Design the plug-in root of a drone's removable arm, handled daily in wet, gritty fields. Distances are from the mouth face of its socket. Inward, the socket is bored 43 H7 to 17 mm, 40.8 mm to 42 mm and 40 H7 from 45 to 82 mm, with 4.1 mm keyways 14.5 mm deep at 135° and 225° from underneath. A connector insert, 33.9 x 16 mm with a 1.5 mm flange, sits in the nose and must meet its mate at 66 mm. Outward, an M58 x 1.5 collar presses at 4 mm with a lip bored 51.4 mm. The tapered arm tube starts at 77 mm, 45 mm inside and narrowing 1 in 27, with a 3 mm pin hole underneath at 102 mm. The rotor lifts 150 N at 564 mm. Leads pass through, water must not; make 360 a year.

Repeated plugging wears the fits and the walls are thin, so this is turned from 7075-T6.

Two lands, 39.96 and 42.96 mm, carry the bending. They engage only in the last 15 mm; until then the 38.6 mm shank lets the arm tilt, and a nose tapering to 37 mm finds the bore. With the whole 87 N m on the shank, stress is 87,000 / 2,250 = 39 MPa. A groove in the nose land takes a 36 x 2 mm O-ring.

The 55.5 mm flange stops on the socket's mouth. It is wider than the collar's lip and small enough for the collar's thread to pass. Two 3.97 mm holes grip 4 mm pins as keys. Behind the flange a 51 mm sleeve is recessed to a 2 mm wall to save mass, and a tapered tail, 50 mm long, leaves 0.1 mm for adhesive inside the arm. Pin holes clock insert and arm.

The part in FreeCAD (millimetres):

```python
"""Spigot. z = 0 is the tip of its nose, 64 mm inside the socket's mouth; z runs outward along the arm and x points to the underside.

Names in _S are distances along the arm from the drone's centre, which put the mouth at 336.
"""

import math

import FreeCAD as App
import Part
from FreeCAD import Vector

MOUTH_S = 336
PILOT_D = 40
PILOT_S = 272
LAND_D, LAND_S, NOSE_D, NOSE_L, SHANK_D, SHANK_S = 43, 321, 37, 6, 38.6, (287, 317)
KEY_D = 4
KEY_S = 324
KEY_ANGLES = {1: (135, 225), -1: (120, 240)}
KEY_HOLE = KEY_D - 0.03
SPIGOT_BORE, SHOULDER_D, SHOULDER_END_S, SLEEVE_D, SLEEVE_END_S = 34, 55.5, 340, 51, 413
TAIL_BORE, TAIL_END_S, RECESS_D, RECESS_S = 40.5, 463, 47, (346, 408)
ORING_S = 281
GROOVE_D = 36.8
GROOVE_W = 2.7
ARM_S = SLEEVE_END_S
ARM_TIP_S = 795
ARM_ROOT_D, ARM_TIP_D, ARM_WALL, ARM_GLUE = 48, 34, 1.5, 0.1
ARM_PIN_HOLE = 3.05
PLUG_PIN_S = 276.5
ARM_PIN_S = 438


def arm_d(s, inside=0):
    """The tapered arm's diameter, or what lies so far under its skin."""
    return ARM_ROOT_D - (ARM_ROOT_D - ARM_TIP_D) * (s - ARM_S) / (ARM_TIP_S - ARM_S) - 2 * inside


SPIGOT = [(d, s - PILOT_S, *c) for d, s, *c in [
    (SPIGOT_BORE, PILOT_S, 0.4), (NOSE_D, PILOT_S), (PILOT_D - 0.04, PILOT_S + NOSE_L), (PILOT_D - 0.04, ORING_S), (GROOVE_D, ORING_S), (GROOVE_D, ORING_S + GROOVE_W), (PILOT_D - 0.04, ORING_S + GROOVE_W),
    (PILOT_D - 0.04, SHANK_S[0]), (SHANK_D, SHANK_S[0]), (SHANK_D, SHANK_S[1]), (PILOT_D - 0.04, SHANK_S[1]), (LAND_D - 0.04, LAND_S), (LAND_D - 0.04, MOUTH_S),
    (SHOULDER_D, MOUTH_S, 0.4), (SHOULDER_D, SHOULDER_END_S), (SLEEVE_D, SHOULDER_END_S), (SLEEVE_D, SLEEVE_END_S, 0.5),
    (arm_d(ARM_S, ARM_WALL + ARM_GLUE), ARM_S), (arm_d(TAIL_END_S, ARM_WALL + ARM_GLUE), TAIL_END_S, 0.4), (TAIL_BORE, TAIL_END_S, 0.3),
    (TAIL_BORE, RECESS_S[1]), (RECESS_D, RECESS_S[1]), (RECESS_D, RECESS_S[0]), (TAIL_BORE, RECESS_S[0]), (SPIGOT_BORE, SHOULDER_END_S)]]


def radial(angle, radius, z):
    """A point and the direction outward from it."""
    a = math.radians(angle)
    out = Vector(math.cos(a), math.sin(a), 0)
    return out * radius + Vector(0, 0, z), out


def corners(profile):
    """A turned profile of (diameter, z) or (diameter, z, chamfer) as points on the XZ plane."""
    points, out = [Vector(p[0] / 2, 0, p[1]) for p in profile], []
    for k, (p, at) in enumerate(zip(profile, points)):
        out += [at + (points[j % len(points)] - at).normalize() * p[2] for j in (k - 1, k + 1)] if len(p) > 2 else [at]
    return out


def turned(profile):
    points = corners(profile)
    face = Part.Face(Part.makePolygon(points + [points[0]]))
    return face.revolve(Vector(0, 0, 0), Vector(0, 0, 1), 360)


def pin_at(s, d, start):
    """Underneath, on a diameter d of a piece that starts at this distance along the arm."""
    return radial(0, d / 2, s - start)


SPIGOT_PINS = [pin_at(PLUG_PIN_S, PILOT_D, PILOT_S), pin_at(ARM_PIN_S, arm_d(ARM_PIN_S, ARM_WALL), PILOT_S)]


def key_places(hand):
    return [radial(a, LAND_D / 2, KEY_S - PILOT_S) for a in KEY_ANGLES[hand]]


def drill(place, d, length):
    """A cylinder centred on a radial place."""
    at, out = place
    return Part.makeCylinder(d / 2, length, at - out * (length / 2), out)


hand = 1

spigot = turned(SPIGOT)
for place in key_places(hand):
    spigot = spigot.cut(drill(place, KEY_HOLE, 12))
for place in SPIGOT_PINS:
    spigot = spigot.cut(drill(place, ARM_PIN_HOLE, 10))

result = spigot
Part.show(result)
```
